- Stops one side of a travelling wash arch from lifting off its rail when a leg catches on something.
- Datum: the rail's lower inner edge; x points under the rail, z up.
- Rail: 80 square tube with corners rounded to 9. In normal running nothing may touch it; allow 5 for play.
- Chassis: a 40 square tube runs along the rail, from x = −70 to −30, with its underside at z = 96. It has two upright holes for M10 at x = −50, 50 apart.
- Along the rail, a guide roller leaves 140 free on one side of the bolts' middle.
- Load from the rail: 1.2 kN in a jam while running; 2.2 kN in a jam at a start, when the part may bend but must hold.
- Wet; 120 a year.

The part has to come down from the chassis, pass the rail's side and turn in under it, so it is one strip with two bends. It is laser cut and folded from 6 mm S235, 90 wide, then zinc plated.

Its top flange lies under the chassis tube on two M10 bolts. The upright stands 5 from the rail's side, and the toe runs 5 below the rail and 25 under it, well past the rounded corner.

In a jam the toe gives slightly, and the rail bears where its flat begins, at x = 9. That is 59 from the bolts: 1200 × 59 = 71 N m. Across the two 11 mm holes the flange keeps 68 of width, so the stress is about 170 MPa, below the steel's 235. A 5 mm sheet would reach 250, so I stay with 6. At 2.2 kN it yields and bends, but 130 N m is still below the 68 × 6² / 4 × 235 = 144 N m at which the flange gives way.

The model, in build123d:

```python
"""Keeper."""

from functools import cache
from build123d import *

Z = Vector(0, 0, 1)
CLEAR = {3: 3.2, 4: 4.5, 5: 5.5, 6: 6.6, 8: 9, 10: 11, 12: 13}  # ISO 273 clearance holes
PLATE = 6
FRAME_H = 2400
TUBE = 100
SMALL_TUBE = 40
BEAM_Z = FRAME_H - TUBE
RAIL = 80
RAIL_X = 1330
PACKER_T = 5
RAIL_Z = BEAM_Z + PACKER_T
RAIL_IN = RAIL_X - RAIL / 2
HEADER_Z = 2400
PAN_T = 1
CHASSIS_W = 2520
CHASSIS_Z = HEADER_Z + PAN_T
TRUCK_X = CHASSIS_W / 2
END_MEMBER_X = TRUCK_X - SMALL_TUBE / 2
KEEPER_L = 90
KEEPER_PITCH = 50
KEEPER_GAP = 5
KEEPER_TOE = 25


def outline(points, radius=0):
    with BuildSketch(mode=Mode.PRIVATE) as sketch:
        with BuildLine():
            Polyline(*points, close=True)
        make_face()
        if radius:
            fillet(sketch.vertices(), radius)
    return sketch.sketch


def strip(line, thickness, radius):
    """The section of a folded sheet that lies to the left of a line of corners."""
    line = [Vector(p) for p in line]
    ways = [(b - a).normalized() for a, b in zip(line, line[1:])]
    normals = [Z.cross(way) for way in ways]
    other = [p + (a + b) * (thickness / (1 + a.dot(b))) for p, a, b in zip(line, normals[:1] + normals, normals + normals[-1:])]
    with BuildSketch(mode=Mode.PRIVATE) as sketch:
        add(outline(line + other[::-1]))
        for k in range(1, len(line) - 1):
            inner, outer = (other[k], line[k]) if ways[k - 1].cross(ways[k]).Z > 0 else (line[k], other[k])
            fillet(sketch.vertices().sort_by_distance(inner)[0], radius)
            fillet(sketch.vertices().sort_by_distance(outer)[0], radius + thickness)
    return sketch.sketch


def folded(fold, width):
    """A sheet with parallel bends; fold is its plane, line of corners, thickness and inside radius."""
    plane, *section = fold
    with BuildPart(mode=Mode.PRIVATE) as part:
        with BuildSketch(plane):
            add(strip(*section))
        extrude(amount=width / 2, both=True)
    return part.part


KEEPER_FOLD = (Plane.XZ, [(KEEPER_TOE, -KEEPER_GAP), (-KEEPER_GAP, -KEEPER_GAP), (-KEEPER_GAP, CHASSIS_Z - RAIL_Z), (TRUCK_X - SMALL_TUBE - RAIL_IN, CHASSIS_Z - RAIL_Z)], PLATE, PLATE)


@cache
def make_keeper():
    """Its toe reaches under the rail's inner edge, so that the arch can't lift off"""
    with BuildPart() as part:
        add(folded(KEEPER_FOLD, KEEPER_L))
        with Locations((END_MEMBER_X - RAIL_IN, 0)), GridLocations(0, KEEPER_PITCH, 1, 2):
            Hole(CLEAR[10] / 2)
    return part.part


result = make_keeper()
```
